A hollow rod joins the head of a lotion pump to its piston and carries the lotion up. Heights are from the upper stop, where the rod rests against the end of a fixed guide tube.

- Guide tube: end face 8.5 to 10.6 mm across. An air groove in its bore reaches 4.7 mm from the axis at this face, and the rod must shut it at the upper stop. Its bearing is 8.2 mm across, from +15.2 to +17.7 mm.
- The cylinder round the rod is 13 mm across.
- Piston: soft, with a hub 5.5 mm long, 9.4 mm outside and 7.2 mm inside. A spring pushes it up with 7.6 to 18 N.
- Lower stop: after 11 mm of travel the rod lands on a hollow post whose top is at −20.7 mm, 5.3 to 7.1 mm across, with two 1.5 mm slots.
- Head: its socket runs from +29.7 to +37.7 mm, narrows from 7.2 to 7.06 mm, and has a locking groove at +31.7 mm. The joint must seal.
- Outlet valve: a 4 mm glass ball, stopped by a peg at +37.2 mm after 1 to 2 mm of lift.
- Worst push: 150 N. Yearly need: 200,000.

The rod is a PP moulding, 47.4 mm long. Two core pins form its inside and meet in the 3 mm throat under the ball's conical seat, so the seat has no parting line. The seat gives the ball 1.5 mm of lift below the peg.

The shank is 8 mm across and parallel, with 0.1 mm of play a side in the bearing. A 10.6 mm flange, 1.2 mm thick, covers the guide tube's end and takes the piston's push from below: 150 N over π × 8 × 1.2 mm is 5 MPa of shear.

Below the flange, the 7.4 mm foot grips the piston's hub by 0.1 mm a side, and a 0.15 mm barb keeps it on. The foot ends at −9.7 mm, which sets the 11 mm stroke. It meets the slotted post on about 13 mm², or 11 MPa.

The top tapers with the socket, 0.1 mm a side larger to seal, and a 0.15 mm bead locks in the groove.

The part in OpenSCAD (millimetres):

```openscad
// Stem. Hollow rod with the outlet seat, a barb for the piston and a bead for the head. Origin: the top of the flange.

$fn = 96;

WALL = 1.2;
ROOT_R = 0.3;
DRAFT_ANGLE = 0.5;
DRAFT = tan(DRAFT_ANGLE);
DECK = 1.6;  // thickness of the cap's deck, from which the guide tube hangs
RING = 0.15;  // height of the bead for the head; the barb stands out as far
RING_W = 1.2;  // width of the bead
LEAD_IN = 0.4;
RIM_Z = 138.5;
TOP_H = 9;
STROKE = 11;
GASKET_SQUEEZED = 1;
CAP_TUBE_L = 16.1;
CAP_GAP = 1;
STEM_D = 8;
STEM_END_D = 7.4;
STEM_GRIP_L = 8;
STEM_FLANGE_D = 10.6;
STEM_FOOT_L = 8.5;
PISTON_WEB = 2;
LIP_L = 3.5;
BALL_D = 4;
BALL_ROOM_D = 5.4;
OUTLET_DOWN = 4;
SEAT_ANGLE = 30;
THROAT_D = 3;
THROAT_L = 0.8;
HOUSING_Z = RIM_Z + GASKET_SQUEEZED;  // underside of the pump housing's flange; all _Z heights are above the counter
CAP_Z = HOUSING_Z + TOP_H;  // underside of the cap's deck
STEM_Z = CAP_Z - CAP_TUBE_L;  // upper stop
BOSS_Z = CAP_Z + DECK + CAP_GAP + STROKE;  // lower end of the head's socket
STEM_TOP_Z = BOSS_Z + STEM_GRIP_L;
STEM_RING_Z = BOSS_Z + STEM_GRIP_L / 4;
OUTLET_Z = STEM_TOP_Z - OUTLET_DOWN;
SEAT_SLOPE = tan(SEAT_ANGLE);
SEAT_H = (BALL_ROOM_D - THROAT_D) / 2 / SEAT_SLOPE;
THROAT_DROP = BALL_D / 2 / sin(SEAT_ANGLE) - THROAT_D / 2 / SEAT_SLOPE;  // under a ball's centre
eps = 0.01;

// Radius of the stem's tapered top at a height.
function stem_at(z) = STEM_END_D / 2 - DRAFT * (z - BOSS_Z);

// Corners, going up, of a locking bead on a wall of radius r.
function bead(r, z, height) = [[r, z - RING_W / 2], [r + height, z], [r, z + RING_W / 2]];

top = STEM_TOP_Z - STEM_Z;
end = -WALL - STEM_FOOT_L;
throat = OUTLET_Z - THROAT_DROP - STEM_Z;
foot = STEM_END_D / 2;
barb = -WALL - LIP_L - PISTON_WEB;
bore = BALL_ROOM_D / 2;
neck = THROAT_D / 2;
boss = BOSS_Z - STEM_Z;

// Half section of the solid rod.
module stem() {
    polygon(concat(
        [
            [0, end],
            [foot - LEAD_IN / 2, end],
            [foot + RING, barb - RING],
            [foot, barb],
            [foot, -WALL - ROOT_R],
            [foot + ROOT_R, -WALL],
            [STEM_FLANGE_D / 2, -WALL],
            [STEM_FLANGE_D / 2, 0],
            [STEM_D / 2, 0],
            [STEM_D / 2, boss],
            [stem_at(BOSS_Z), boss]
        ],
        bead(stem_at(STEM_RING_Z), STEM_RING_Z - STEM_Z, RING),
        [
            [stem_at(STEM_TOP_Z), top],
            [0, top]
        ]
    ));
}

// Half section of the bore, with the throat and the ball's seat.
module channel() {
    polygon([
        [-eps, end - eps],
        [bore, end - eps],
        [bore, end],
        [bore - DRAFT * (throat - end), throat - SEAT_H],
        [neck, throat - THROAT_L],
        [neck, throat],
        [bore, throat + SEAT_H],
        [bore + DRAFT * OUTLET_DOWN, top],
        [bore + DRAFT * OUTLET_DOWN, top + eps],
        [-eps, top + eps]
    ]);
}

rotate_extrude()
    difference() {
        stem();
        channel();
    }
```
